- Upper half of a drone's propeller centre. Two blades must swing freely on it, to fold.
- Datum: rotor axis; z up from the arm's top face; mm.
- Blades: flat roots 1.5 thick with 3.24 holes, pivots at x ±6.3, middle at z 4.45.
- Lower plate: top at z 3.6, with recesses 3.15 across and 0.3 deep at the pivots. It grips the shaft and drives this piece. Its neck ends at z 5.2.
- Two tapping screws, 1.2 x 3.5, come up through the plate at the pivots, heads at z 2.4.
- When the drone folds, another arm passes over, nowhere lower than z 8.0.
- At 8,000 rpm each blade, about 0.4 g, pulls outward with some 8 N.
- The top is in view.
- Quantity: 800,000 a year.

The blades need a pivot that also spaces the two halves apart. I mould two posts, 3.0 mm across, onto the underside of an ABS plate. They end at z 3.3, in the lower plate's recesses, and the screws draw them tight there. Between the plates 1.7 mm remains for a 1.5 mm root, so the blades keep 0.2 mm of play however hard the screws are turned.

The pull of 8 N acts 0.85 mm below the post's root. If the post carried it alone, 6.8 N mm on a section modulus of 2.6 mm³ would give 2.6 MPa.

The plate is 19.6 x 7.2 mm and 1.7 mm thick, with its top at z 7.0, at least 1 mm under the passing arm. Pockets 0.6 mm deep between ribs lighten it. The screw holes are blind, so no screw shows from above.

The part in CadQuery (millimetres):

```python
"""Propeller hub."""

import math
import cadquery as cq

RIB_DRAFT = 0.6
HUB_L = 19.6
HUB_W = 7.2
HUB_Z = (5.3, 7.0)
PLATE_TOP = 3.6
PLATE_BOTTOM = 2.4
HUB_RIB_X = 5.7
BLADE_PIVOT = 6.3
BLADE_POST_D = 3.0
HUB_SCREW_D, HUB_SCREW_L = 1.2, 3.5


def slope(degrees):
    return math.tan(math.radians(degrees))


def turned(profile, x=0.0, y=0.0):
    """A profile of (radius, z) revolved about the upright through x, y."""
    return (
        cq.Workplane("XZ")
        .polyline(profile)
        .close()
        .revolve(360, (0, 0, 0), (0, 1, 0))
        .translate((x, y, 0))
    )


def post(x, y, d, z0, z1, draft=RIB_DRAFT):
    """A boss that is d across at z1, its tip, and thicker at z0."""
    return turned([(0, z0), (d / 2 + abs(z1 - z0) * slope(draft), z0), (d / 2, z1), (0, z1)], x, y)


hub = (
    cq.Workplane("XY", origin=(0, 0, HUB_Z[0]))
    .rect(HUB_L, HUB_W)
    .extrude(HUB_Z[1] - HUB_Z[0])
    .edges("|Z")
    .fillet(3)
)
bore = cq.Workplane("XY", origin=(0, 0, HUB_Z[0])).circle(1.4).extrude(HUB_Z[1] - HUB_Z[0])
hub = hub.cut(bore)

pockets = (
    cq.Sketch()
    .rect(HUB_L - 1.8, HUB_W - 1.8)
    .vertices()
    .fillet(2.1)
    .reset()
    .rect(HUB_L, 0.9, mode="s")
    .circle(2.3, mode="s")
    .push([(0, 0), (HUB_RIB_X, 0), (-HUB_RIB_X, 0)])
    .rect(0.9, HUB_W, mode="s")
    .reset()
)
hub = hub.cut(cq.Workplane("XY", origin=(0, 0, HUB_Z[1])).placeSketch(pockets).extrude(-0.6))

pilot, tip = 0.4 * HUB_SCREW_D, PLATE_BOTTOM + HUB_SCREW_L
for x in (BLADE_PIVOT, -BLADE_PIVOT):
    hub = hub.union(post(x, 0, BLADE_POST_D, HUB_Z[0], PLATE_TOP - 0.3))
    hub = hub.cut(turned([(0, 0), (pilot, 0), (pilot, tip - 0.3), (0.15, tip + 0.4), (0, tip + 0.4)], x))

result = hub
```
